Bought parallel jaws need fingers for raw and finished workpieces, round or flat, 25 to 55 mm across and up to 20 kg. Two a gripper, 600 a year.

Each jaw's top face is 80 mm long in the closing direction and 40 wide. From its middle, with x pointing away from the workpiece, it has M8 threads at (0, 0) and (24, 0), and two 6 mm pins at (12, ±13), one round and one with a diamond head, that stand 8 mm out. The open jaws' inner ends are 62 mm apart, and each moves in by 25.

The gripper closes with 1,400 N. If the air fails only 500 N is left, and an oily part must still not slide out, whichever way it hangs. Blanks can be rough and hard.

With only 500 N left, smooth faces would rely on friction alone, so the gripping face has shape. A 90° vee, 7 mm deep, runs up its middle and centres round parts. Grooves at 4 mm pitch, 2 deep, run both across and up the whole face, from the vee's edges outward, and its rim is chamfered by 1 mm, so that a flat part touches only 88 points. That face is hardened, as rough blanks would soon blunt it. C45 takes that and is cheap.

Blunter teeth would let an oily part fall, flat or round. Eight grooves across the face alone, 1.5 deep, would leave seven 1 mm flats between them, 26 wide in all beside the vee, on which 500 N makes only 500 / (7 × 26) = 2.7 MPa and dents no steel, and nothing would bite against a flat part's sliding sideways, along the grooves. At a friction of 0.1 the two fingers would hold a flat part with 2 × 500 × 0.1 = 100 N, but 20 kg weighs 196 N. A round part rests on the vee's edges, which wedge it a little: along the vee they would hold the thinnest, 25 mm across, with 100 / cos 34° = 121 N, and thicker ones with less.

The points are at most 0.04 mm wide, and the air first presses them in with 1,400 N. Steel of 200 HB bears about 2,000 MPa, so they sink until they rest on 1,400 / 2,000 = 0.7 mm² a finger. To slide either way with the air off, the part must shear there, at about 400 MPa, which takes 2 × 0.7 × 400 = 560 N, or climb the dents' 45° sides, which takes 2 × 500 × tan 45° = 1,000 N. A round part rests only on the points along the vee's edges, which sink in deeper and hold as much. Points worn 0.09 mm wide no longer dent such steel, as 88 × 0.09² = 0.7 mm². A hard blank of 300 HB bears about 3,000 MPa, so there the points rest on only 1,400 / 3,000 = 0.47 mm², and 0.073 mm is already too wide, as 88 × 0.073² = 0.47 mm². A finger is therefore changed when its points are worn 0.06 mm wide. They will mark finished parts. An oily 20 kg part must still hang from them each way with the air off, before the robot carries one.

The finger is an L, milled from flat bar on the jaw's own 80 x 40 outline. The upright is 22 thick and 45 high, and the foot 14 thick. If one finger took all 1,400 N at its tip, the foot would bend at the first screw hole with 1,400 × 38 / (31 × 14² / 6) = 53 MPa, so it hardly gives.

Two 9 mm holes take the M8 screws. Two reamed 6 mm holes fit the pins, so a changed finger lines up with its partner.

The model, in FreeCAD:

```python
"""Finger."""

import FreeCAD as App
import Part
from FreeCAD import Vector

X = Vector(1, 0, 0)
Y = Vector(0, 1, 0)
Z = Vector(0, 0, 1)

JAW_L = 80
JAW_W = 40
FINGER_T, FINGER_TIP, FINGER_H = 14, 22, 45
FINGER_BOLTS = [(x, 0, 9) for x in (0, 24)]  # x, y and diameter
FINGER_PINS = [(12, y, 6) for y in (-13, 13)]
FINGER_VEE, FINGER_RIM, TOOTH_PITCH, TOOTH_DEPTH = 7, 1, 4, 1.98  # a vee centres round work, and grooves both ways leave points 0.04 wide
FINGER_TEETH = tuple(FINGER_H - FINGER_RIM - TOOTH_PITCH * (k + 0.5) for k in range(11))  # heights of the grooves across
FINGER_FLUTES = tuple(way * (FINGER_VEE + TOOTH_PITCH * (k + 0.5)) for way in (1, -1) for k in range(3))  # places of the grooves that run up


def groove(at, side, r, run):
    """A square bar on edge, r from its axis to its corners, that starts at a point and runs along a vector."""
    corners = [at + X * r, at + side * r, at - X * r, at - side * r]
    return Part.Face(Part.makePolygon(corners + corners[:1])).extrude(run)


def make_finger():
    finger = Part.makeBox(JAW_L, JAW_W, FINGER_H, Vector(-JAW_L / 2, -JAW_W / 2, 0))
    rim = [e for e in finger.Edges if e.BoundBox.XMax < -JAW_L / 2 + 0.01]
    finger = finger.makeChamfer(FINGER_RIM, rim)

    step = Part.makeBox(JAW_L, JAW_W + 2, FINGER_H, Vector(-JAW_L / 2 + FINGER_TIP, -JAW_W / 2 - 1, FINGER_T))
    finger = finger.cut(step)
    holes = [Part.makeCylinder(d / 2, FINGER_T + 2, Vector(x, y, -1)) for x, y, d in FINGER_BOLTS + FINGER_PINS]
    finger = finger.cut(holes)

    up = [groove(Vector(-JAW_L / 2, 0, 0), Y, FINGER_VEE, Z * FINGER_H)]
    up += [groove(Vector(-JAW_L / 2, y, 0), Y, TOOTH_DEPTH, Z * FINGER_H) for y in FINGER_FLUTES]
    finger = finger.cut(up)
    across = [groove(Vector(-JAW_L / 2, JAW_W, z), Z, TOOTH_DEPTH, Y * (-2 * JAW_W)) for z in FINGER_TEETH]
    return finger.cut(across)


result = make_finger()
Part.show(result)
```
